We need a soft loop that keeps the middle of a finger or thumb close under its actuator in an exercise glove.

The strip on the back of the digit is 28 mm wide, and a seam runs along it 2 mm inside each edge. These seams are your only attachment. Measure from the rear edge of the fingertip's pocket: the digit's joint bends in the first 3 mm behind that edge, which must stay open. The next 16 mm are yours. Padding hangs 4.5 mm below the strip, and the digit below it is 16 to 20 mm thick.

The loop lifts the digit with a newton or two when the glove opens, and it is worn on damp skin for half an hour a day. One shape should serve all five digits, 150,000 a year.

One shape for five digits works only if the material stretches, so this is 1 mm stretch knit with a thin neoprene core. Drawing it hot over a pad gives it a standing U shape, which makes it easy to slide a limp finger in.

The U is 21.6 mm wide and 21 mm deep outside. With the padding in place that leaves about 16 mm for the digit, and the knit gives way to thicker ones. On each side a flat flange of 3.2 mm reaches the strip's edge, so the seam 2 mm in passes through it. The bends from U to flange are rounded, 1 mm on one face and 2 mm on the other.

The band is 14 mm long. That fits the 16 mm available and leaves the joint ahead of it uncovered.

CAD program (FreeCAD, mm):

```python
"""Finger band. The loop behind a pocket, with a flange for each seam; the slit between band and pocket lies under the digit's last joint.
x = 0 is the band's rear end and x runs toward the fingertip, so x = 14 lies 3 mm behind the pocket's rear edge. z = 0 is the top of the flanges."""

import math
import FreeCAD as App
import Part
from FreeCAD import Vector

KNIT = 1
STRIP_W = 28  # cloth on the back of a digit
POCKET_DEEP = 21
FLANGE = 3.2
BAND_L = 14
EDGE = STRIP_W / 2

half = EDGE - FLANGE
bend_z = half - POCKET_DEEP  # centre of the round bottom

section = []
for y, z, radius, side in ((half, -KNIT, KNIT, 1), (half - KNIT, 0, 2 * KNIT, -1)):
    inset = radius * (1 - math.sqrt(0.5))
    a = Vector(0, -side * EDGE, z)
    b = Vector(0, -side * (y + radius), z)
    b_mid = Vector(0, -side * (y + inset), z - inset)
    c = Vector(0, -side * y, z - radius)
    d = Vector(0, -side * y, bend_z)
    bottom = Vector(0, 0, bend_z - y)
    e = Vector(0, side * y, bend_z)
    f = Vector(0, side * y, z - radius)
    f_mid = Vector(0, side * (y + inset), z - inset)
    g = Vector(0, side * (y + radius), z)
    h = Vector(0, side * EDGE, z)
    flange_end = Vector(0, side * EDGE, -KNIT - z)
    section += [
        Part.LineSegment(a, b).toShape(),
        Part.Arc(b, b_mid, c).toShape(),
        Part.LineSegment(c, d).toShape(),
        Part.Arc(d, bottom, e).toShape(),
        Part.LineSegment(e, f).toShape(),
        Part.Arc(f, f_mid, g).toShape(),
        Part.LineSegment(g, h).toShape(),
        Part.LineSegment(h, flange_end).toShape(),
    ]

band = Part.Face(Part.Wire(section)).extrude(Vector(BAND_L, 0, 0))

result = band
Part.show(result)
```
